- Pivot for a gripper finger, held between two palm plates.
- Datum: midway between the plates. Each is 6.35 mm thick, with outer faces at ±22.35 mm and a 6 mm hole.
- The finger turns on two bronze bushes of 6.02 mm bore, each 8 mm long and 0.2 mm from its plate.
- Worst load: 2.6 kN across the pin at the grip drive's peak, shared equally by the bushes.
- It must come out with hand tools when a finger is changed. A DIN 6799 clip of size 5, 0.7 mm thick, is the workshop's standard.
- Outdoors, hosed down.
- 160 a year.

Bending settles the material. Each bush puts 1.3 kN on the pin, 7.4 mm from the middle of its plate. That makes 9.6 N m on a section modulus of 20.8 mm³, or about 460 MPa. Common soft stainless would bend, so I take 420 bar tempered to 800 MPa, which also stands the wet.

The shank is 5.96 mm, a sliding fit in plates and bushes. A 10 mm head, 2 mm thick, stops it at one plate. Beyond the other, a groove 5 mm in diameter and 0.8 mm wide takes the clip. It starts 0.2 mm outside the plate, so the notch lies clear of the bending, and the clip holds the pin without pinching the plates.

It is turned from bar, grooved and parted off, and the head is then faced. Pull the clip and the pin slides out.

CAD program (build123d, mm):

```python
"""Palm pin."""

import math
from build123d import *

EDGE = 0.5  # lead-in chamfer
PALM_HALF = 16
PALM_PLATE = 6.35
PIN_D = 6


def path_face(turns):
    """A face from corners, each a point or the three points of an arc, with straight lines between them."""
    edges = [Edge.make_three_point_arc(*turn) for turn in turns if len(turn) == 3]
    edges += [Edge.make_line(a[-1], b[0]) for a, b in zip(turns, turns[1:] + turns[:1]) if (Vector(a[-1]) - Vector(b[0])).length > 1e-6]
    face = Face(Wire.combine(edges)[0])
    return Sketch([face if face.normal_at().Z > 0 else -face])


def outline(*points):
    """A polygon of corners (x, y) or (x, y, radius)."""
    turns = []
    for before, corner, after in zip(points[-1:] + points[:-1], points, points[1:] + points[:1]):
        at = Vector(corner[:2])
        if len(corner) == 2:
            turns.append([at])
            continue
        u, v = (Vector(before[:2]) - at).normalized(), (Vector(after[:2]) - at).normalized()
        r, half = corner[2], math.radians(u.get_angle(v)) / 2
        turns.append([at + u * r / math.tan(half), at + (u + v).normalized() * (r / math.sin(half) - r), at + v * r / math.tan(half)])
    return path_face(turns)


def spun(profile, plane=Plane.XY, mode=Mode.ADD):
    """Revolves corners (radius, height) about a plane's normal."""
    revolve(plane * (Plane.XZ * outline(*profile)), Axis(plane.origin, plane.z_dir), mode=mode)


def turned(start, outside, inside=0, edge=EDGE):
    """A turned body from steps (diameter, up to z), with its outer corners chamfered. inside: steps, or one bore."""
    def steps(rows):
        levels = [start] + [z for _, z in rows]
        return [Vector(d / 2, z) for (d, _), low, high in zip(rows, levels, levels[1:]) for z in (low, high)]

    ring = steps(outside) + steps(inside if isinstance(inside, list) else [(inside, outside[-1][1])])[::-1]
    profile = []
    for before, at, after in zip(ring[-1:] + ring[:-1], ring, ring[1:] + ring[:1]):
        u, v = before - at, after - at
        size = min(edge, 0.4 * u.length, 0.4 * v.length)
        profile += [at + u.normalized() * size, at + v.normalized() * size] if size and at.X and v.cross(u).Z > 0 else [at]
    spun([(p.X, p.Y) for p in profile])


def bevel(part, level, size, axis=Axis.Z):
    """Chamfers the outer rim of the faces at that level."""
    faces = part.faces().filter_by(axis).filter_by_position(axis, level - 0.01, level + 0.01)
    chamfer([edge for face in faces for edge in face.outer_wire().edges()], size)


half = PALM_HALF + PALM_PLATE

with BuildPart() as part:
    turned(-half - 2.6, [(PIN_D - 0.04, -half - 1), (5, -half - 0.2), (PIN_D - 0.04, half), (10, half + 2)], edge=0)
    bevel(part, -half - 2.6, 0.4)
    bevel(part, half + 2, 0.4)

result = part.part
```
